This piece joins a drone's folding arm to its frame; x runs outward along the arm's axis from the hinge, z is up, and the rotor lifts with 30 N at x = 213 mm. Inboard it stands on frame pads at z = -10 with M4 threads at x = -25 and -40, and it passes a 31.5 mm shell hole between x = -22 and -9; outboard, a 4 x 30 mm pin parallel to z at x = 0, y = -19.5 carries the arm's hinge eye, 13.9 mm high with its bushes, and the open arm butts at x = 20. A locking sleeve with a 4° taper, 14.3 mm in radius at x = 19.4, slides back as far as x = 10, and the arm's wires run along the axis through a tapered 21 mm rubber grommet at x = -13. Make 6,000 a year, for outdoor use.

The open arm brings 30 x 193 = 5.8 N m to the butt face, and the piece combines a cone, a fork and a screwed foot. Die-cast A380 gives all three in one; a single slide along x forms the wire bore and the fork.

The outside carries the 4° cone for the sleeve. At its tip 3.3 mm of wall remains round the bore, except where the fork opens it. The fork is 14 mm wide at its floor, with 8 mm cheeks, and the pin hole is reamed in line through both for a press fit.

A 31 mm boss fills the shell hole with 0.25 mm all round. Inboard, the neck becomes an open trough: a screwdriver reaches both M4 heads from above, the wires lie in it, and the side walls keep the section deep. Its floor is 4.5 mm thick, so that countersunk heads fit and centre the piece.

CAD program (CadQuery, mm):

```python
"""Arm root B."""

import math
import cadquery as cq


def slope(degrees):
    return math.tan(math.radians(degrees))


def rect(x0, x1, y0, y1):
    return [(x0, y0), (x1, y0), (x1, y1), (x0, y1)]


DRAFT = 1
PIN_OFFSET = 19.5
PIN_D = 4
PIN_L = 30
EYE_R = 6.5
FORK_HALF = 7
NECK_D = 27
BOSS_D = 31
BUTT_X = 20
GROMMET_SEAT_D = 20.2
ROOT_BORE = [(-20, 6.6), (-15.5, 6.8), (-15.5, GROMMET_SEAT_D / 2), (BUTT_X, 11)]
TANG_Z = -10
TANG_T = 4.5
TANG_END = -46
TANG_WALL_Z = 7
TANG_SCREWS = (-25, -40)
TROUGH_HALF, TROUGH_DRAFT, SUNK_HEAD_D = 8.2, 8, 8.96  # countersinks for ISO 10642 M4, which centre the root on the frame
SHOULDER_X = 7
CONE_TIP = (19.4, 14.3)
CONE_ANGLE = 4


def turned(outside):
    """A solid of (x, radius), revolved about the X axis."""
    profile = [(outside[0][0], 0), *outside, (outside[-1][0], 0)]
    return cq.Workplane("XY").polyline(profile).close().revolve(360, (0, 0, 0), (1, 0, 0))


def on_cone(x):
    return x, CONE_TIP[1] + (CONE_TIP[0] - x) * slope(CONE_ANGLE)


floor_z = TANG_Z + TANG_T
spread = TROUGH_HALF + (TANG_WALL_Z - floor_z) * slope(TROUGH_DRAFT)

root = turned([
    (TANG_END, NECK_D / 2 - 1.5), (TANG_END + 2, NECK_D / 2), (-16.4, NECK_D / 2),
    (-16, BOSS_D / 2), (-11.5, BOSS_D / 2), (-10.5, NECK_D / 2),
    (-6.2, NECK_D / 2), (-6, 16), (-5, 17), (SHOULDER_X - 1, 17), (SHOULDER_X, 16),
    on_cone(SHOULDER_X), CONE_TIP, (BUTT_X, 13.7),
])

x0, x1, y0, y1 = -11.3, EYE_R, -PIN_OFFSET - EYE_R, -6
eye = (
    cq.Workplane("XY", origin=((x0 + x1) / 2, (y0 + y1) / 2, 0))
    .placeSketch(cq.Sketch().rect(x1 - x0, y1 - y0).vertices().fillet(2.5))
    .extrude(PIN_L / 2, both=True, taper=1.5 * DRAFT)
)
root = root.union(eye)

# Cable bore, and the fork for the knuckle
root = root.cut(turned(ROOT_BORE))
fork_mouth = FORK_HALF + (BUTT_X + EYE_R) * slope(0.6 * DRAFT)
fork = (
    cq.Workplane("XZ")
    .polyline([(-EYE_R, -FORK_HALF), (BUTT_X, -fork_mouth), (BUTT_X, fork_mouth), (-EYE_R, FORK_HALF)])
    .close()
    .extrude(30)
)
root = root.cut(fork)

# Inside the shell the neck is an open trough that is screwed to the frame
trough = (
    cq.Workplane("XY", origin=(0, 0, floor_z))
    .polyline(rect(-50, -19.6, -TROUGH_HALF, TROUGH_HALF)).close()
    .workplane(offset=TANG_WALL_Z - floor_z)
    .polyline(rect(-50, -18.6, -spread, spread)).close()
    .loft(ruled=True)
)
above = (
    cq.Workplane("XZ")
    .polyline([(-50, 0), (TANG_END + 3, 0), (-30, TANG_WALL_Z), (-17, TANG_WALL_Z), (-16.5, 20), (-50, 20)])
    .close()
    .extrude(20, both=True)
)
below = (
    cq.Workplane("XZ")
    .polyline([(-50, TANG_Z), (-17, TANG_Z), (-17 + (TANG_Z + 20) * slope(2 * DRAFT), -20), (-50, -20)])
    .close()
    .extrude(20, both=True)
)
root = root.cut(trough).cut(above).cut(below)

root = (
    root.copyWorkplane(cq.Workplane("XY", origin=(0, 0, PIN_L / 2)))
    .pushPoints([(0, -PIN_OFFSET)])
    .hole(PIN_D - 0.02)
)
root = (
    root.copyWorkplane(cq.Workplane("XY", origin=(0, 0, floor_z)))
    .pushPoints([(x, 0) for x in TANG_SCREWS])
    .cskHole(4.3, SUNK_HEAD_D, 90)
)

result = root
```
